Design the cap that closes a folding propeller's hub and holds the upper ends of its two blade screws. Heights are from the motor bell's flat top; x and y from the shaft.

- Blade screws: 7 mm shoulders at x = ±19, y = 0. The undersides of their heads stand 11.1 mm up, and must not clamp the cap.
- Blade eyes, washers and springs stack to 8.6 mm. An eye is 26 mm across; the neck behind it is 17 mm wide.
- The bell has M3 threads at x = ±6.5, y = ±13.
- Each blade must swing at least 90 degrees either way, then stop.
- A blade pulls outward with about 1.1 kN at 5,000 rpm, centred 4 mm up. The bell holds the screw's foot just below its face.
- Outdoors, dusty. 360 a year.

The stack and the screw heads leave 2.5 mm for the plate. I make it 2.4, so the heads clear it by 0.1 and the blades stay free to turn.

Four 7 mm posts, 8.6 long, stand over the bell's threads and space the plate off it. They also end the blades' swing: the neck meets a post at 92 degrees, while the eye clears it by 1.5 mm.

The cap takes a little over 0.4 of a blade's pull, about 470 N. On a 7 by 2.4 mm hole that is 28 MPa. The two blades pull against each other through the plate, and its narrowest section, beside a screw hole, sees about 11 MPa. 6061 carries both easily.

The outline is an eight-sided 54 by 35 mm with rounded corners, which leaves 4.5 mm outside each blade screw's hole. Plate and posts are milled from below in one piece, so post height and hole positions come from one set-up; the top is then faced. It is anodised.

The part in build123d (millimetres):

```python
"""Hub cap. The motor bell's flat top lies at z = 43."""

import math
from build123d import *

CLEAR_M3 = 3.4
BELL_Z = (36, 43)
BLADE_PIVOT = 19
BLADE_ROOT = 7
BLADE_PIN_D = 7
NYLON_WASHER, HUB_CAP = 0.5, 2.4
WAVE = 0.6  # a wave washer as fitted; it is 1.2 high when free
HUB_POST_Y, HUB_POST_HALF, HUB_POST_R = 13, 6.5, 3.5
HUB_POSTS = [(x, y) for x in (-HUB_POST_HALF, HUB_POST_HALF) for y in (-HUB_POST_Y, HUB_POST_Y)]
HUB_TOP = BELL_Z[1] + 2 * NYLON_WASHER + BLADE_ROOT + WAVE + HUB_CAP
Z = Vector(0, 0, 1)
CUT = Mode.SUBTRACT


def outline(points):
    """A face through the corners (x, y) or (x, y, radius)."""
    corners, edges = [], []
    for before, here, after in zip(points[-1:] + points[:-1], points, points[1:] + points[:1]):
        p = Vector(*here[:2])
        a, b = (Vector(*before[:2]) - p).normalized(), (Vector(*after[:2]) - p).normalized()
        if len(here) > 2 and here[2]:
            half = math.radians(a.get_angle(b)) / 2
            leg = here[2] / math.tan(half)
            corners.append((p + a * leg, p + (a + b).normalized() * here[2] * (1 / math.sin(half) - 1), p + b * leg))
        else:
            corners.append((p, None, p))
    for (start, middle, end), following in zip(corners, corners[1:] + corners[:1]):
        if middle is not None:
            edges.append(Edge.make_three_point_arc(start, middle, end))
        if (following[0] - end).length > 1e-6:
            edges.append(Edge.make_line(end, following[0]))
    return Face(Wire(edges))


def both(half):
    return -half, half


def pad(points, z, mode=Mode.ADD, at=Location()):
    """An outline in x and y, extruded from z[0] to z[1]."""
    extrude(at * Plane.XY.offset(z[0]).location * outline(points), z[1] - z[0], dir=Plane(at).z_dir, mode=mode)


def boss(start, way, d, length, mode=Mode.ADD, at=Location()):
    add(at * Solid.make_cylinder(d / 2, length, Plane(start, z_dir=way)), mode=mode)


def drill(start, way, d, depth, at=Location()):
    boss(start, way, d, depth, CUT, at)


def drill_all(places, d, z):
    add([Solid.make_cylinder(d / 2, z[1] - z[0], Plane((x, y, z[0]))) for x, y in places], mode=CUT)


under = HUB_TOP - HUB_CAP
with BuildPart() as cap:
    pad([(-27, -7, 6), (-11, -17.5, 6), (11, -17.5, 6), (27, -7, 6), (27, 7, 6), (11, 17.5, 6), (-11, 17.5, 6), (-27, 7, 6)], (under, HUB_TOP))
    for x, y in HUB_POSTS:
        boss((x, y, BELL_Z[1]), Z, 2 * HUB_POST_R, under - BELL_Z[1])
    drill_all([(x, 0) for x in both(BLADE_PIVOT)], BLADE_PIN_D, (under, HUB_TOP))
    drill_all(HUB_POSTS, CLEAR_M3, (BELL_Z[1], HUB_TOP))
    drill((0, 0, under), Z, 12, HUB_CAP)

result = cap.part
```
